On a toy rover, a camera head rides on a mast that lies rearward over the deck and is raised by hand. Datum: axis of the bar at its foot, mast lying; distances rearward and up, in mm.

- Foot: a fixed 3 mm bar between cheeks 5.4 apart. Behind it is a sill, 3.6 to 5.5 rearward, top 4.15 below the axis. It must stop the mast lying level, and at 95° raised.
- Head: hangs on a 4 mm pivot, 58.5 from the bar and level with it. Its clip is 4.4 wide, centred 4.5 left of the mast's middle, and must not slide off sideways.
- Closed panels lie 4.8 below the axis.
- Toy figures' hands grip 3.6 mm bars and should be able to hold it.
- Head and mast together ask about 3 N mm at the foot, and must stay at any angle.
- Fitted by hand without tools; 100,000 a year.

The bar is fixed at both ends, so the foot has to clip on from the side. Its bore is 2.75 mm on the 3 mm bar, and that squeeze is the friction that holds the mast. The mouth is 2.4 mm, so a jaw must open 0.6 mm. A slit that bends down behind the bar puts the upper jaw on a leg 1.3 mm thick, long enough to give. Acetal suits a spring that stays loaded for the toy's life.

The lower jaw stays stiff. Its flat underside rests on the sill when lying, and its heel meets the sill's front at 95°.

The rod is 3.6 mm for the figures' hands. It runs 2.1 mm below the axis and clears the panels by 0.9 mm. At its end a 4.2 mm thick block carries the 4 mm pin, with a 5.2 mm head that keeps the clip on.

It is injection moulded, parted along the rod, with clip and slit in the line of draw. Two slides form the pin's neck.

The part in build123d (millimetres):

```python
"""Mast."""

from math import cos, radians, sin
from build123d import *

draft = 0.6
gap = 0.2  # beside a moving piece, and on the diameter of a hinge pin
slit = 1.0
grip_bar = 3.6  # the maker's standard bar and socket
sill_z = 67.85
sill_y = 42.9
mast_y, mast_z, mast_length, mast_drop, mast_pin, mast_stop = 46.5, 72, 58.5, 2.1, 3, 95
clip_grip = 0.25  # the clips of mast and link are so much under their pins
foot_slit, foot_slit_r = [(0, 0.4), (-3, 0.4), (-3, -0.8)], 0.8  # centre line and bend of the slit that frees the mast's sprung jaw
foot_t = 5.2
mast_top_t = 4.2
link_t = 4.4
link_pin = 4
link_x = -(mast_top_t + link_t) / 2 - gap
link_head_x = link_x - link_t / 2 - gap / 2
clip_throat = 0.8
CUT, KEEP = Mode.SUBTRACT, Mode.INTERSECT


def across(axis, at):
    """The sketch plane square to an axis: (y, z) across x, (x, z) across y, (x, y) across z."""
    return {"x": Plane.YZ.offset(at), "y": Plane.XZ.offset(-at), "z": Plane.XY.offset(at)}[axis]


def along(axis, sign=1):
    return Vector(*(sign * (name == axis) for name in "xyz"))


def outline(points, radius=0):
    with BuildSketch() as sketch:
        Polygon(*points, align=None)
        if radius:
            fillet(sketch.vertices(), radius)
    return sketch.sketch


def both_sides(points):
    """An outline from its right half."""
    return [*points, *((-u, v) for u, v in reversed(points) if u)]


def rect(u, v, radius=0):
    return outline([(u[0], v[0]), (u[1], v[0]), (u[1], v[1]), (u[0], v[1])], radius)


def disc(d, at=(0, 0)):
    with BuildSketch() as sketch:
        with Locations(at):
            Circle(d / 2)
    return sketch.sketch


def pad(profile, axis, start, *ends, taper=0, edge=0, mode=Mode.ADD):
    """Extrudes a profile from start to each end along an axis; with taper its sides lean in toward the ends, and edge rounds them off."""
    plane = across(axis, start)
    profile = outline(profile) if isinstance(profile, list) else profile
    prisms = []
    for end in ends:
        way = along(axis, 1 if end > start else -1)
        for face in profile.faces():
            prism = Solid.extrude(plane * face, way * abs(end - start))
            walls = [f for f in prism.faces() if abs(f.normal_at().dot(way)) < 0.01]
            prism = prism.draft(walls, Plane(plane.origin, z_dir=way), taper) if taper else prism
            prisms.append(prism.fillet(edge, prism.faces().sort_by(Axis((0, 0, 0), way))[-1].edges()) if edge else prism)
    add(prisms[0].fuse(*prisms[1:]) if mode == KEEP and prisms[1:] else prisms, mode=mode)


def turn(profile, axis, at=(0, 0), mode=Mode.ADD):
    """Revolves (radius, position) points about a line along an axis."""
    origin = across(axis, 0).from_local_coords(at)
    seam = (along("xyz"[("xyz".index(axis) + 1) % 3]) * 2 + along("xyz"[("xyz".index(axis) + 2) % 3])).normalized()
    plane = Plane(origin, x_dir=seam, z_dir=seam.cross(along(axis)))
    revolve(plane * (outline(profile) if isinstance(profile, list) else profile), Axis(origin, along(axis)), mode=mode)


def stub_pin(d, axis, at, start, end):
    """A round pin or boss with a lead-in."""
    back = 0.3 if end > start else -0.3
    turn([(0, start), (d / 2, start), (d / 2, end - back), (d / 2 - 0.3, end), (0, end)], axis, at)


under, r = sill_z + 0.05 - mast_z, mast_pin / 2
heel = [(y, (sill_y - mast_y - y * cos(radians(mast_stop))) / sin(radians(mast_stop)) + 0.03) for y in (3, 5.8)]
with BuildPart() as mast:
    pad(disc(grip_bar, (0, -mast_drop)), "y", -3, 3 - mast_length)
    # The foot is a clip on the bracket's bar. Its stiff lower jaw ends in the heel that meets the sill; the upper jaw, on the leg behind the slit, is the friction spring
    with BuildSketch(mode=Mode.PRIVATE) as foot:
        Circle(2.9)
        Polygon((-4.8, under), (0, under), *heel, (heel[1][0], -r - 0.1), (2, -r - 0.1), (0, 2.9), (-3.2, 1.9), (-4.8, 1.9), align=None)
    pad(foot.sketch, "x", 0, -foot_t / 2, foot_t / 2, taper=draft)
    with BuildLine(mode=Mode.PRIVATE) as slit_line:
        FilletPolyline(*foot_slit, radius=foot_slit_r)
    with BuildSketch(mode=Mode.PRIVATE) as jaws:
        Circle(r - clip_grip / 2)
        lip = clip_throat * r
        Polygon((0, -lip - 0.1), (1, -lip - 0.1), (2, -r - 0.1), (3, -r - 0.1), (3, 2.2), (1.2, lip - 0.1), (0, lip - 0.1), align=None)
        SlotArc(slit_line.wire(), slit)
    pad(jaws.sketch, "x", -foot_t, foot_t, mode=CUT)
    # Top block, and the headed pin that the link clips on
    with BuildSketch(mode=Mode.PRIVATE) as top:
        with Locations((-mast_length, -0.7)):
            Circle(4)
            Rectangle(8, 3.6, align=(Align.CENTER, Align.MIN))
        add(rect((-mast_length - 5, 5 - mast_length), (2.9, 6)), mode=CUT)
    pad(top.sketch, "x", 0, -mast_top_t / 2, mast_top_t / 2, taper=draft, edge=0.3)
    pad([(y - mast_length, z) for y, z in both_sides([(1.2, 2.3), (1.8, 3)])], "x", -mast_top_t, mast_top_t, mode=CUT)  # notch across its back
    at, boss = (-mast_length, 0), mast_top_t / 2 + 0.6
    stub_pin(4.4, "x", at, 0, boss)
    pad(disc(link_pin, at), "x", 0, link_head_x)
    stub_pin(5.2, "x", at, link_head_x, link_head_x - 0.9)
    turn([(0, boss), (1.2, boss), (1, boss - 0.3), (0.9, -3.5), (0, -3.5)], "x", at, mode=CUT)

result = mast.part
```
